Between a robot's shoulders the torso shells leave an oval opening, 132 mm wide and 101 mm front to back, whose edge lies about 5 mm above the head's nod axis at the sides and about 2 mm above it in front and behind. A collar has to close it round the neck. The neck's own sleeve is part of a ball of 38 mm radius centred on that axis. It starts 9 mm above the axis, runs on upward as a 53 mm tube, and nods 36° forward and back. At 55 mm to either side of the centre the frame has an upright metal post, 10 mm in diameter, which rises from a ledge 1 mm above the nod axis to 13 mm above it. A lifting eye with a 13 mm round shoulder is screwed onto each post, and the robot hangs by these eyes, so the collar must not get between eye and metal. 3,000 a year.

The eyes that lift the robot can also hold the collar. Two sleeves in it slip over the posts, with 10.3 mm holes, and stand on the frame's ledges. Each eye's 13 mm shoulder overlaps the sleeve and keeps the collar down. Sleeves level with the posts would leave no room for scatter: one that comes out 0.2 mm too long puts plastic between eye and metal, where it creeps and lets the eye work loose. So the sleeves end 0.3 mm below the tops of the posts. The shell would come within about 0.15 mm of the shoulders, so it is cut down to the same height in a 14 mm circle round each post. The collar can lift by that 0.3 mm. No other screws are needed.

The shell is PC-ABS with a wall of nominally 2 mm, which thins to about 1.3 mm on the slope beside the sleeves. It is about 30 mm high, and drawn upward. It starts as an oval of 130 x 100 mm inside the torso's opening and draws in to 64 mm round the neck.

A closed ring at the top would stop the nod, because the tube leans out over it. I cut a slot 56 mm wide and 86 mm long through the top. It takes the front and back walls down and leaves the two sides standing, where the neck does not move.

The slot does not stay closed, though. With the head level, the ball's lower edge is about 6 mm from the slot's ends; at full nod it rises out of the slot on the far side and leaves a gap of about 26 mm, where a finger can go in and be pinched as the head comes back. So a gaiter of thin stretch fabric covers the gap all round, bonded under the slot's edge and inside the ball's lower edge. At full nod its seams lie about 28 mm apart, and it is 30 mm wide between them. It keeps a finger from slipping in, but it is soft: a finger that is pushed into it can still be squeezed.

The ball is too wide for the slot. The collar is therefore slipped over the neck's tube first, the gaiter is bonded to both from below, and the two go onto the robot together. I ask the designer of the neck's sleeve to keep a band 5 mm high inside the ball's lower edge free for the seam. The gaiter is a piece of its own, and the program below draws the collar without it.

CAD program (build123d, mm):

```python
"""Collar. x is the robot's left, y its back and z up; the head's nod axis lies along x at z = 257."""

import math
from bisect import bisect
from functools import cache
from itertools import accumulate
from typing import Callable, NamedTuple
from build123d import *

CUT = Mode.SUBTRACT
Y = Vector(0, 1, 0)
Z = Vector(0, 0, 1)


def sin(degrees):
    return math.sin(math.radians(degrees))


def cos(degrees):
    return math.cos(math.radians(degrees))


def tan(degrees):
    return math.tan(math.radians(degrees))


def polar(radius, angle):
    return radius * cos(angle), radius * sin(angle)


WALL = 2  # of the moulded covers
COVER_DRAFT, END_DRAFT = 1.5, 0.8
UPRIGHT = Plane((0, 0, 0), x_dir=(0, 0, 1), z_dir=(0, 1, 0))  # rows: z, x from, x to, y from, y to


class Skin(NamedTuple):
    """A sculpted body. A row is (along, width from, width to, depth from, depth to, fullness, widest line); fullness 2 is an ellipse, 6 nearly square.
    An end is (length, kind): a "dome", a "barrel" about the width, an "arch" about the depth, or "flat" with a round edge; without one it is open."""
    rows: tuple
    start: tuple = None
    end: tuple = None
    at: Plane = UPRIGHT
    draft: float = COVER_DRAFT
    sections: int = 20


COLLAR = Skin(((254, -65, 65, -50, 50, 2.6, 0), (262, -63.5, 63.5, -48, 48, 2.6, 0), (269, -50, 50, -42, 42, 2.4, 0), (276, -39, 39, -37, 37, 2.2, 0),
               (284, -32, 32, -32, 32, 2, 0)), draft=0, sections=22)


def half_section(x, y0, y1, high, fullness, mid, slope):
    """Half an outline, from the widest line over the crown and back, leaning in by the draft."""
    y, half = (y0 + y1) / 2, (y1 - y0) / 2
    lean = min(slope * abs(high), 0.6 * half)
    rises = [sin(a) ** (2 / fullness) if 0 < a < 180 else 0 for a in range(181)]
    fine = [(y + (half - lean * r) * math.copysign(abs(cos(a)) ** (2 / fullness), cos(a)), mid + high * r) for a, r in enumerate(rises)]
    run = [0, *accumulate(map(math.dist, fine, fine[1:]))]
    spots = [(bisect(run, run[-1] * k / 12) - 1, run[-1] * k / 12) for k in range(1, 12)]
    between = [[p + (q - p) * (s - run[i]) / (run[i + 1] - run[i]) for p, q in zip(fine[i], fine[i + 1])] for i, s in spots]
    ways = [Vector(0, -lean, way * high).normalized() * (run[-1] / 12) for way in (1, -1)]
    return Edge.make_spline([Vector(x, *p) for p in (fine[0], *between, fine[-1])], ways, parameters=list(range(13)), scale=False)


def outline_at(row, slope, half):
    x, y0, y1, z0, z1, below, above, mid = row
    arcs = [half_section(x, y0, y1, z - mid, n, mid, slope) for way, z, n in ((1, z1, above), (-1, z0, below)) if half != -way]
    return Wire(arcs + [Edge.make_line((x, y0, mid), (x, y1, mid))] * abs(half))


def closing(row, length, kind):
    """The rows of a closed end."""
    x, y0, y1, z0, z1, below, above, mid = row
    y, rows = (y0 + y1) / 2, []
    for f in (0.12, 0.2, 0.3, 0.4, 0.5, 0.6, 0.7, 0.8, 0.87, 0.93, 0.97, 0.99, 1):
        fy, fz = {"dome": (f, f), "barrel": (1, f), "arch": (f, 1 - (1 - f) ** 4 * 1.3), "flat": (1, 1)}[kind]
        edge = abs(length) * (1 - f) * (kind == "flat")
        rows.append((x + length * (1 - math.sqrt(1 - f * f)), y + (y0 - y) * fy + edge, y + (y1 - y) * fy - edge,
                     mid + (z0 - mid) * fz + edge, mid + (z1 - mid) * fz - edge, below, above, mid))
    return rows


def evenly(rows, count):
    """Rows at even steps, on curves that pass through the given ones and never overshoot them."""
    steps = [math.hypot(b[0] - a[0], max(abs(v - u) for u, v in zip(a[1:5], b[1:5]))) for a, b in zip(rows, rows[1:])]
    rates = [[(v - u) / h for u, v in zip(a, b)] for a, b, h in zip(rows, rows[1:], steps)]
    slopes = [rates[0], *([2 * p * q / (p + q) if p * q > 0 else 0 for p, q in zip(a, b)] for a, b in zip(rates, rates[1:])), rates[-1]]
    out = []
    for i in range(count):
        s, k = i * sum(steps) / (count - 1), 0
        while k < len(steps) - 1 and s > steps[k]:
            s, k = s - steps[k], k + 1
        t, h = s / steps[k], steps[k]
        out.append([(1 + 2 * t) * (1 - t) ** 2 * a + t * (1 - t) ** 2 * h * p + t * t * (3 - 2 * t) * b + t * t * (t - 1) * h * q
                    for a, b, p, q in zip(rows[k], rows[k + 1], slopes[k], slopes[k + 1])])
    return out


def laid(skin, wall=0):
    """All sections of a skin, or of the room inside that wall, which runs 1 past an open end."""
    rows = [(*r[:5], *(r[5] if isinstance(r[5], tuple) else (r[5], r[5])), r[6]) for r in skin.rows]
    near = [(rows[max(k - 1, 0)], rows[min(k + 1, len(rows) - 1)]) for k in range(len(rows))]
    rows = [(r[0], *(r[i] - (-1) ** i * wall * math.hypot(1, (b[i] - a[i]) / (b[0] - a[0])) for i in range(1, 5)), *r[5:]) for r, (a, b) in zip(rows, near)]
    for way, end in ((1, skin.start), (-1, skin.end)):
        first, *rest = rows[::way]
        first = (first[0] + way * (wall if end else -bool(wall)), *first[1:])
        rows = ((closing(first, way * (end[0] - wall), end[1]) if end else [first]) + rest)[::way]
    return evenly(rows, skin.sections)


def body(skin, half=0, wall=0):
    """The skin as a solid, or the room inside a wall. half: only what lies on that side of the widest line; a room reaches past it."""
    rows = [(*r[:7], r[7] - half * wall / 2) for r in laid(skin, wall)]
    near = [(rows[max(k - 1, 0)], rows[min(k + 1, len(rows) - 1)]) for k in range(len(rows))]
    steep = [min(math.hypot(1, max(abs(b[1] - a[1]), abs(b[2] - a[2])) / (b[0] - a[0])), 4) for a, b in near]
    lean = half * END_DRAFT * ("flat" in (skin.end or ()))
    return Solid.make_loft([skin.at * outline_at(row, tan(skin.draft) * k, half).rotate(Axis((row[0], 0, row[7]), Y), lean * (1 - 2 * i / (len(rows) - 1)))
                            for i, (row, k) in enumerate(zip(rows, steep))])


CLEAR = {2: 2.4, 2.5: 2.9, 3: 3.4, 4: 4.5, 5: 5.5}


def facing(point, way, across=None):
    """A place whose z points that way."""
    return Plane(Vector(point), x_dir=across, z_dir=Vector(way)).location


def turned(profile):
    """A solid of revolution about z through (radius, z) points."""
    points = [p for p, q in zip(profile, [*profile[1:], profile[0]]) if math.dist(p, q) > 1e-6]
    return Solid.revolve(Face(Wire.make_polygon([(r, 0, z) for r, z in points])), 360, Axis.Z)


def belt(circles):
    """The face inside a belt that runs anticlockwise round circles (x, y, radius)."""
    circles = list(circles)
    if sum(a[0] * b[1] - a[1] * b[0] for a, b in zip(circles, circles[1:] + circles[:1])) < 0:
        circles.reverse()
    if len(circles) == 1:
        return Pos(*circles[0][:2]) * Face(Wire.make_circle(circles[0][2]))
    runs, edges = [], []
    for (x0, y0, r0), (x1, y1, r1) in zip(circles, circles[1:] + circles[:1]):
        angle = math.degrees(math.atan2(y1 - y0, x1 - x0) - math.acos((r0 - r1) / math.hypot(x1 - x0, y1 - y0)))
        runs.append((Vector(x0, y0) + Vector(polar(r0, angle)), Vector(x1, y1) + Vector(polar(r1, angle)), angle))
    for (x, y, r), before, after in zip(circles, runs[-1:] + runs, runs):
        if r:
            edges.append(Edge.make_three_point_arc(before[1], Vector(x, y) + Vector(polar(r, before[2] + (after[2] - before[2]) % 360 / 2)), after[0]))
        edges.append(Edge.make_line(*after[:2]))
    return Face(Wire(edges))


def both(*circles):
    """The circles, then their mirror images on the way back."""
    return [*circles, *((-x, y, r) for x, y, r in circles[::-1] if x)]


def prism(place, circles, z0, z1):
    return place * Solid.extrude(Pos(0, 0, z0) * belt(circles), (0, 0, z1 - z0))


def cone(tip, way, d, length, draft):
    """That diameter at the tip, and growing along the way."""
    return Solid.make_cone(d / 2, d / 2 + length * tan(draft), length, Plane(Vector(tip), z_dir=way))


EYES = [Vector(x, 0, 258) for x in (55, -55)]
EYE_BOSS = 10
EYE_RISE = 12
EYE_ROOM_D, EYE_GAP = 14, 0.3  # round each eye's shoulder, and under it: no plastic may come between eye and post
BOSS_D, PILOT_D, BOSS_DRAFT = 6, 2.45, 0.56  # for 2.9 screws that form their own thread
WELL_WALL = 1.4
WELL_DRAFT = 0.6


class Moulding(NamedTuple):
    form: Callable  # the outer body for a wall of 0, else the room inside that wall
    pull: Vector
    parting: object  # a skin's widest line, or a point of a flat parting
    bosses: tuple = ()  # their tips
    ducts: tuple = ()  # (mouth, bore)
    wells: tuple = ()  # (seat on the frame, screw size, floor)
    studs: tuple = ()  # (seat on the frame, length, diameter of the boss)
    notches: tuple = ()  # open to the rim
    trims: tuple = ()  # open to the crown
    windows: tuple = ()  # through, along the pull
    grooves: tuple = ()  # seams in the outer face
    bound: Callable = None  # what bosses and wells end in, if they pass the rim


def beyond(point, normal):
    return facing(point, normal) * Solid.make_box(800, 800, 400, Plane((-400, -400, 0)))


def well_cone(seat, size, floor, pull, wall):
    """A screw's well: its outside for a wall of 0, its inside for 1."""
    return cone(seat + pull * (floor * wall), pull, 2 * size + 0.4 + 2 * WELL_WALL * (1 - wall), 120, WELL_DRAFT)


def pin(start, way, d, length):
    return Solid.make_cylinder(d / 2, length, Plane(Vector(start), z_dir=way))


def stud(seat, length, size, pull):
    """A sleeve round a boss of the frame, thickest at half its length."""
    r = size / 2 + 1.9
    return facing(seat, pull) * turned([(0, 0), (r, 0), (r + length / 2 * tan(1), length / 2), (r, length), (0, length)])


def stud_hole(seat, length, size, pull):
    return cone(seat + pull * (length + 1), -pull, size + 0.3, length + 2, END_DRAFT)


@cache
def collar():
    """Its slot lets the neck nod; a fabric gaiter is bonded under the slot's edge."""
    eye_rooms = [cone(p + Z * (EYE_RISE - EYE_GAP), Z, EYE_ROOM_D, 20, END_DRAFT) for p in EYES]  # they lower the sleeves and the shell
    return Moulding(lambda wall: body(COLLAR, 0, wall), Z, Z * COLLAR.rows[0][0], studs=[(p, EYE_RISE, EYE_BOSS) for p in EYES],
                    windows=[prism(Pos(), both((6, 21, 22), (6, -21, 22)), 255, 300)], trims=[beyond(Z * (COLLAR.rows[-1][0] - 0.2), Z), *eye_rooms])


m = collar()

with BuildPart() as cover:
    add(m.form(0))
    add(m.form(WALL), mode=CUT)
    columns = [cone(tip, m.pull, BOSS_D, 50, BOSS_DRAFT) - cone(tip, m.pull, PILOT_D, 50, -BOSS_DRAFT) for tip in m.bosses] + [well_cone(*well, m.pull, 0) for well in m.wells]
    if columns:
        bound = m.bound() if m.bound else m.form(WALL / 2)
        for mouth, bore in m.ducts:
            add((cone(mouth, m.pull, bore + 2 * WELL_WALL, 50, WELL_DRAFT) - cone(mouth, m.pull, bore, 50, -WELL_DRAFT)) & bound)
            fillet([edge for edge in cover.edges(Select.NEW) if (edge @ 0.5 - mouth).cross(m.pull).length > bore / 2], WELL_WALL / 2)
        add([column & bound for column in columns])
    for row in m.studs:
        add(stud(*row, m.pull))
    cuts = [*(well_cone(*well, m.pull, 1) for well in m.wells),
            *(pin(seat - m.pull, m.pull, CLEAR[size], floor + 2) for seat, size, floor in m.wells),
            *(stud_hole(*row, m.pull) for row in m.studs), *m.windows]
    for shapes in filter(None, [cuts, *([notch] for notch in (*m.grooves, *m.notches, *m.trims))]):
        add(shapes, mode=CUT)

result = cover.part
```
